Backing for the rubber that grips a flat specimen in a tensile tester. It must tilt 2° either way to bed on the specimen, and users replace it. Datum: the flat front of the jaw that carries it.

- Jaw: hardened steel, 19.95 mm across, with a socket 10 mm in diameter and 6 deep. A removable 3 mm pin crosses the socket 2.85 behind the front; the face tilts about it.
- The pin must not carry the clamping force.
- Rubber: a 25 × 25 × 0.5 mm sheet, its gripping surface 4.75 ahead of the datum.
- An O-ring, 9.5 bore × 1.5 cord, lies between face and jaw and squares the face when nothing is gripped.
- Loads: 1.7 kN clamping, 500 N along the surface.
- Dry air; 800 a year.

A square plate with a round stub is milled from one block of pre-hardened 42CrMo4, so no heat treatment follows to distort it.

The plate is 25 mm square and 3.9 mm thick. It stands 0.35 mm off the jaw, which gives 2° of tilt before its back meets the jaw's rim.

The stub reaches the socket's floor and ends in a 25 mm radius about an axis parallel to the pin. It rocks there and takes the clamping force. Over 8.1 mm of line contact, 1.7 kN gives about 550 MPa, which hardened steel bears. The pin's hole is 3.2 mm, so the 3 mm pin stays free of that force.

At 9.7 mm the stub has room to tilt in its socket. A recess 0.9 mm deep round it leaves 1.25 mm for the 1.5 mm O-ring, which is thus squeezed and squares the face. The recess has 0.5 mm root radii.

The model, in build123d:

```python
"""Jaw face. With z = 0 on the steel, under the facing."""

from build123d import *

GAP, FACE, FACE_T = 6.4, 25, 4.4
FACING_T = 0.5  # smooth black rubber, bonded on within the face's thickness
FACE_PIN_X = 10.8
STUB_D = 9.7
STUB_HOLE_D = 3.2
SOCKET_DEPTH = 6
CROWN_R, STUB_LEAD = 25, 0.8  # the stub's crowned end rocks on the floor of the socket
FACE_RECESS_D = 15.7
FACE_RECESS = 0.9
SWIVEL_GAP = 0.35
BREAK = 0.3
QUENCH_R = 0.5
JAW_TRAVEL = GAP / 2
STUB_L = SWIVEL_GAP + SOCKET_DEPTH


def half_section(points):
    """The sketch of a turned piece, from its corners as (radius, height)."""
    with BuildSketch(Plane.XZ) as section:
        Polygon(*points, align=None)
    return section.sketch


def lead_in(at, into, d):
    """The countersink at the mouth of a pin's hole."""
    with BuildPart(mode=Mode.PRIVATE) as cone:
        revolve(half_section([(0, 0), (d / 2 + BREAK, 0), (0, d / 2 + BREAK)]), Axis.Z)
    return Plane(at, z_dir=into) * cone.part


back = FACE_T - FACING_T
with BuildPart() as face:
    Box(FACE, FACE, back, align=(Align.CENTER, Align.CENTER, Align.MIN))
    with Locations((0, 0, back - FACE_RECESS)):
        Cylinder(FACE_RECESS_D / 2, FACE_RECESS, align=(Align.CENTER, Align.CENTER, Align.MIN), mode=Mode.SUBTRACT)
        Cylinder(STUB_D / 2, FACE_RECESS + STUB_L, align=(Align.CENTER, Align.CENTER, Align.MIN))
    fillet(face.edges().filter_by(GeomType.CIRCLE).group_by(Axis.Z)[0], QUENCH_R)
    chamfer(face.edges().sort_by(Axis.Z)[-1], STUB_LEAD)
    with Locations((0, 0, back + STUB_L - CROWN_R)):
        Cylinder(CROWN_R, 2 * FACE, rotation=(90, 0, 0), mode=Mode.INTERSECT)
    pin = FACE_PIN_X - JAW_TRAVEL - FACING_T
    with Locations((0, 0, pin)):
        Cylinder(STUB_HOLE_D / 2, FACE, rotation=(90, 0, 0), mode=Mode.SUBTRACT)
    add(lead_in((0, STUB_D / 2, pin), (0, -1, 0), STUB_HOLE_D), mode=Mode.SUBTRACT)

result = face.part
```
